The right rear wheel of an indoor fighting robot needs a cover that keeps fists and toes off it and survives knocks; 50 are needed a year. Measured from the floor under the wheel's middle (x outward, y rearward, z up, in mm), the wheel is 100 in diameter and 45 wide, turns about z 50 and rides 6 up and down, and a 26 thick bearing barrel reaches it from the inner side. The cover stands at z 34.8 on a 4.8 thick frame plate with 3.4 holes at (−31, −56), (−31, 52), (36, −58) and (36, 54), and must stay behind y −65, clear of the next cover, and inside the plate's edge, which meets ring posts first: x 65 and y 63, with the outer corners cut from (51, −65) to (65, −44) and from (65, 41) to (44, 63).

The cover must take knocks at 50 a year, so I print it in ABS and paint it.

It is a faceted hood, 124 mm long, 101 wide and up to z 118, with walls of 1.6 mm at the tapered ends and 1.9 to 2.5 mm along the straight middle. About 5 mm stays free round the wheel when it rides fully up. The outer end tapers to 0.66 of full size, which keeps it inside the plate's cut corners, so the metal meets a ring post first.

Four feet of 9.5 mm stand beside the wheel's width, not in front of its tread, and 4 mm webs tie them to the front and rear walls. Each has a 2.3 mm pilot hole, 11 deep, for a thread-forming screw from under the plate. I print the hood lying on an end wall, so the layers run along the feet and the screws don't pull them apart.

The inner wall has an opening 76 mm wide that is open at the bottom. The hood drops over the bearing barrel, which can then rock freely.

The part in CadQuery (millimetres):

```python
"""Right rear pod. The origin is on the floor under the wheel's middle.
The left pod is drawn first, with x outward, and then mirrored: the finished part's outer side is at -x."""

import math
import cadquery as cq

PLATE = 4.76
WALL = 1.6
PILOT = 2.3
BOSS = 9.5
FRAME_Z = 30
DECK_LEVEL = FRAME_Z + PLATE
FENDER = [(-64, 45), (-64, 61), (-38, 104), (6, 118), (44, 100), (60, 61), (60, 45)]  # the hood's section: y from the axle, z from the floor
FENDER_ROWS = [(-39, 0.88), (-28, 1), (42, 1), (62, 0.66)]  # x from the wheel's middle, size
FENDER_FEET = [(-31, -56), (-31, 52), (36, -58), (36, 54)]
FAR = 700


def inset(rings, wall):
    """The sections of the room inside a lofted body: each side moves in by the wall, and further where the surface slopes."""
    rooms = []
    for k, (level, ring) in enumerate(rings):
        lines = []
        for i in range(len(ring)):
            a, b = cq.Vector(ring[i - 1]), cq.Vector(ring[i])
            normal = cq.Vector(a.y - b.y, b.x - a.x).normalized()
            slope = max(
                abs((cq.Vector(near[i - 1]) + cq.Vector(near[i]) - a - b).dot(normal) / 2 / (at - level))
                for at, near in rings[max(k - 1, 0):k + 2]
                if at != level
            )
            lines.append((normal, normal.dot(a) + wall * math.hypot(1, slope)))
        corners = []
        for corner, (m, c), (n, d) in zip(ring, lines, lines[1:] + lines[:1]):
            point = cq.Vector(corner)
            depth = max(c - m.dot(point), d - n.dot(point), key=abs)
            point = point + (m + n) * (depth / (1 + m.dot(n)))
            corners.append((point.x, point.y))
        rooms.append((level, corners))
    return rooms


def hull(rings):
    """A body lofted in facets through sections (x, outline)."""
    wires = [cq.Wire.makePolygon([cq.Vector(x, y, z) for y, z in ring], close=True) for x, ring in rings]
    return cq.Workplane(obj=cq.Solid.makeLoft(wires, True))


low = FENDER[0][1]
inner, outer = FENDER_ROWS[0][0], FENDER_ROWS[-1][0]
# the outlines run anticlockwise
rings = [(x, [(y * size, low + (z - low) * size) for y, z in reversed(FENDER)]) for x, size in FENDER_ROWS]

# the room inside, open below and closed at both ends
room = hull(inset([(x, [(y, z - 10 * (z == low)) for y, z in ring]) for x, ring in rings], WALL))
room = room.intersect(
    cq.Workplane("YZ", origin=(inner + WALL, 0, 0)).rect(2 * FAR, 2 * FAR).extrude(outer - inner - 2 * WALL)
)
for x, y in FENDER_FEET:  # feet, with webs into the front and rear walls
    web = cq.Workplane("XY").box(4, FAR, FAR, centered=(True, False, False))
    room = room.cut(web.translate((x, y if y > 0 else y - FAR, 0)))

# the wheel carrier rocks in this opening
opening = (
    cq.Workplane("YZ", origin=(inner - 1, 0, 0))
    .polyline([(38, 20), (38, 72), (26, 88), (-26, 88), (-38, 72), (-38, 20)])
    .close()
    .extrude(5)
    .edges("|X")
    .fillet(5)
)

feet = cq.Workplane("XY", origin=(0, 0, DECK_LEVEL)).pushPoints(FENDER_FEET)
bosses = feet.circle(BOSS / 2).extrude(low + 8 - DECK_LEVEL)
pilots = feet.circle(PILOT / 2).extrude(11)

pod = hull(rings).cut(room).cut(opening).union(bosses).cut(pilots)

result = pod.mirror("YZ")
```
